The lifting carriage of a glue gantry ends well above the work. This part carries the glue gun down from it. Datum is the middle of the carriage's front face, x right, y up.

The carriage is 100 mm wide and 110 mm high, with M5 threads at x ±38, y ±47. Two 5 mm pins stand 8 mm out of it at (40, -16) and (-40, 16). The gun's foot, 36 by 30 mm, sits in front at y -361. Two M5 screws come from behind at x ±12, and two 4 mm pins stand 6 mm out of the foot, 10 mm above and below its middle. The gun must return to its place after cleaning.

A small air valve with two M3 screws, 18 mm apart in height, and a cable tie on an M4 screw ride along in front. The nozzle's tip is at y -433, with up to 5 kg there at 3 m/s². This load may bend the part by 0.2 mm. Sixty a year, splashed with glue.

Stiffness sets the thickness. Five kilograms at 3 m/s² push with 15 N, 386 mm below the lower carriage screws. A 6061 plate of 104 x 15 mm bends by 0.14 mm. At 10 mm thick it would be 0.48 mm.

A flat plate needs no shaping beyond its outline, 104 by 450 mm with 3 mm corners, so it is laser cut. A mill then drills, reams and taps it from both sides, because a laser's edge is too rough for pins.

Screws only clamp; pins locate. Two reamed holes of 5.02 mm, 9 mm deep, take the carriage's pins from behind. Two of 4.02 mm, 6.5 mm deep, take the gun's from the front. The gun comes back to its place within the pins' slip fit.

The valve's M3 threads lie near the left edge, 42.5 mm from the middle, and the tie's M4 near the top. Both are blind. Anodising lets dried glue be wiped off.

The part in FreeCAD (millimetres):

```python
"""Head plate."""

import FreeCAD as App
import Part
from FreeCAD import Vector

CAR_HOLES = (94, 76)
CAR_DOWELS = [(-16, -40), (16, 40)]
CAR_DOWEL = (5, 16)
DOWEL_SLIP = 0.02
HEAD_Z = 1260
HEAD_PLATE_W, HEAD_PLATE_T, HEAD_PLATE_UP, HEAD_PLATE_DOWN = 104, 15, 60, 390
HEAD_TIE_AT = (5, 26)
GUN_Z = 872
GUN_SCREWS = 24
GUN_SCREW_Z = 27
GUN_DOWELS = 20
GUN_DOWEL = (4, 12)
VALVE_AT, VALVE_HOLES = (-60, -135), [(17.5, -9), (17.5, 9)]  # on the head plate
PITCH = {3: 0.5, 4: 0.7, 5: 0.8, 6: 1, 10: 1.5, 12: 1, 16: 2, 9.73: 0.907}  # M12 is fine
CLEAR = {3: 3.4, 4: 4.5, 5: 5.5, 6: 6.6, 10: 11}
REAM_STOCK, REAM_ROOM = 0.2, 1  # the drill is so much smaller than the reamer, and goes so much deeper
UP = (0, 0, 1)
DOWN = (0, 0, -1)


class Bores:
    """Like holes: their mouths, the way in, diameter, depth, and kind: through, dowel (reamed, blind) or tap."""

    def __init__(self, at, along, d, depth, kind="through"):
        self.at = at
        self.along = along
        self.d = d
        self.depth = depth
        self.kind = kind


def drill(part, table):
    """Cuts a table of holes in the part."""
    for b in table:
        for p in b.at:
            mouth, along = Vector(*p), Vector(*b.along)
            part = part.cut(Part.makeCylinder(b.d / 2, b.depth, mouth, along))
            if b.kind == "tap":
                part = part.cut(Part.makeCylinder((b.d - PITCH[b.d]) / 2, b.depth + 3 * PITCH[b.d], mouth, along))
            if b.kind == "dowel":
                part = part.cut(Part.makeCylinder((b.d - REAM_STOCK) / 2, b.depth + REAM_ROOM, mouth, along))
    return part


def corners(length, width, x=0, y=0):
    """The four points of a rectangular pattern about x, y."""
    return [(x + i * length / 2, y + k * width / 2) for i in (-1, 1) for k in (-1, 1)]


def span(size, middle=0):
    return middle - size / 2, middle + size / 2


VALVE_SCREWS = [(VALVE_AT[0] + x, VALVE_AT[1] + y) for x, y in VALVE_HOLES]
SPACER_Y = GUN_Z + GUN_SCREW_Z - HEAD_Z
HEAD_PLATE_HOLES = [Bores([(x, y, HEAD_PLATE_T) for x, y in corners(*CAR_HOLES[::-1]) + [(x, SPACER_Y) for x in span(GUN_SCREWS)]], DOWN, CLEAR[5], HEAD_PLATE_T),
                    Bores([(-y, x, 0) for x, y in CAR_DOWELS], UP, CAR_DOWEL[0] + DOWEL_SLIP, CAR_DOWEL[1] / 2 + 1, "dowel"),
                    Bores([(0, y, HEAD_PLATE_T) for y in span(GUN_DOWELS, SPACER_Y)], DOWN, GUN_DOWEL[0] + DOWEL_SLIP, GUN_DOWEL[1] / 2 + 0.5, "dowel"),
                    Bores([(x, y, HEAD_PLATE_T) for x, y in VALVE_SCREWS], DOWN, 3, 9, "tap"), Bores([(*HEAD_TIE_AT, HEAD_PLATE_T)], DOWN, 4, 8, "tap")]

part = Part.makeBox(HEAD_PLATE_W, HEAD_PLATE_UP + HEAD_PLATE_DOWN, HEAD_PLATE_T, Vector(-HEAD_PLATE_W / 2, -HEAD_PLATE_DOWN, 0))
part = part.makeFillet(3, [e for e in part.Edges if e.BoundBox.ZLength > HEAD_PLATE_T / 2])

result = drill(part, HEAD_PLATE_HOLES)
Part.show(result)
```
